Inside a battery holder for two AA cells, one contact joins the plus pole of one cell to the minus spring of the other. The cells' axes are 7.85 mm to each side of the holder's middle and 8.7 mm above its underside. At the end wall is a slot 0.7 mm deep with its seat 2.9 mm above the underside, and under each cell's axis an opening, 3.4 by 1.1 mm, leads down through the floor. The slot is 26.8 mm wide. The face of its front lip is 1.9 mm from the wall, and in front of each cell the lip is open to the top, 9.1 mm wide at the seat. The spring arrives as 0.5 mm wire with a straight tail 4.7 mm long, to be soldered on. Current reaches 0.79 A, and the poles must not corrode indoors. The contact may not lift out when cells are changed. The toy sells 60,000 a year.

Sheet metal suits a flat slot and a simple current path. I stamp the contact from 0.3 mm DC01 steel and nickel it against corrosion. Between the cells the path is 15.7 mm long and 11.5 by 0.3 mm in section, less than a milliohm, so copper alloy would gain nothing.

The plate is 26.7 mm wide and reaches behind both cells. On the plus side an embossed dimple, 0.8 mm high with a 3 mm top, gives the pole a definite place to touch.

On the minus side a strap, 6 by 1.6 mm, is lanced out of the plate at 45°. The spring's tail slips under it, the strap is pressed down, and solder only has to make the joint permanent.

Two tails, 2.4 mm wide, go through the floor and are folded under it. They hold the plate down when a child pulls out a cell. Their inner corners have a 0.4 mm radius, so that they don't tear when folded.

CAD program (FreeCAD, mm):

```python
"""Bridge contact, as fitted. Its back lies on z = 0 against the end wall, and z points to the cells.

x = 0 is the holder's middle; y points up, and y = 0 is at the cells' axes, 8.7 above the holder's underside.
"""

import math

import FreeCAD as App
import Part
from FreeCAD import Vector

BAY_Y = 7.85
CELL_Z = 8.7
STRIP = 0.3
CONTACT = (11, 11.5, 2.2)  # width, height, corner radius
TAIL = (2.4, 6.2)  # width, length
TAIL_R = 0.4
DIMPLE = (3, 0.8)
CLASP = (6, 1.6, 0.95, 45)  # strap over the spring's tail: length, width, height as lanced, angle
SPRING_WIRE = 0.5


def dimple(plate, x):
    """The embossed seat of a cell's plus pole."""
    d, high = DIMPLE
    boss = Part.makeCone(d / 2 + high, d / 2, high, Vector(x, 0, STRIP))
    hollow = Part.makeCone(d / 2 + high, d / 2, high, Vector(x, 0, 0))
    return plate.fuse(boss).cut(hollow)


def clasp(plate, x, high):
    """The lanced strap that grips a spring's tail."""
    length, width, _, angle = CLASP

    def hump(z):
        points = [(-length / 2, z), (length / 2, z), (length / 2 - high, z + high), (high - length / 2, z + high)]
        outline = Part.makePolygon([Vector(px, -width / 2, pz) for px, pz in points + points[:1]])
        solid = Part.Face(outline).extrude(Vector(0, width, 0))
        solid.rotate(Vector(0, 0, 0), Vector(0, 0, 1), angle)
        solid.translate(Vector(x, 0, 0))
        return solid

    return plate.fuse(hump(STRIP)).cut(hump(0))


def tail(x, fold, rest):
    """A strip down from the cell's axis, bent toward +z at fold, with a straight end of length rest."""
    def point(y, z):
        return Vector(x - TAIL[0] / 2, y, z)

    def bend(r):
        middle = r * math.sqrt(0.5)
        return Part.Arc(point(-fold, bend_z - r), point(-fold - middle, bend_z - middle), point(-fold - r, bend_z)).toShape()

    bend_z = STRIP + TAIL_R
    inner, outer = -fold - TAIL_R, -fold - TAIL_R - STRIP
    profile = Part.Wire([
        Part.makeLine(point(0, 0), point(-fold, 0)),
        bend(TAIL_R + STRIP),
        Part.makeLine(point(outer, bend_z), point(outer, bend_z + rest)),
        Part.makeLine(point(outer, bend_z + rest), point(inner, bend_z + rest)),
        Part.makeLine(point(inner, bend_z + rest), point(inner, bend_z)),
        bend(TAIL_R),
        Part.makeLine(point(-fold, STRIP), point(0, STRIP)),
        Part.makeLine(point(0, STRIP), point(0, 0)),
    ])
    return Part.Face(profile).extrude(Vector(TAIL[0], 0, 0))


def contact(dimples=(), clasps=()):
    """A plate with a tail under each cell. As fitted, its strap is pressed down on the spring, which is then soldered, and its tails are folded under the holder's floor."""
    places, edge = [*dimples, *clasps], CONTACT[1] / 2
    fold = CELL_Z + 0.05 - TAIL_R
    rest = TAIL[1] - (fold - edge) - math.pi / 2 * (TAIL_R + STRIP / 2)
    width = CONTACT[0] + max(places) - min(places)

    plate = Part.makeBox(width, CONTACT[1], STRIP, Vector(-width / 2, -edge, 0))
    plate = plate.makeFillet(CONTACT[2], [e for e in plate.Edges if abs(e.CenterOfMass.z - STRIP / 2) < 0.01])

    plate = plate.fuse([tail(x, fold, rest) for x in places]).removeSplitter()
    corners = [
        e for e in plate.Edges
        if abs(e.CenterOfMass.z - STRIP / 2) < 0.01
        and abs(e.CenterOfMass.y + edge) < 0.01
        and min(abs(e.CenterOfMass.x - x) for x in places) < TAIL[0]
    ]
    plate = plate.makeFillet(TAIL_R, corners)

    for x in dimples:
        plate = dimple(plate, x)
    for x in clasps:
        plate = clasp(plate, x, STRIP + SPRING_WIRE - 0.02)
    return plate.removeSplitter()


result = contact([BAY_Y], [-BAY_Y])
Part.show(result)
```
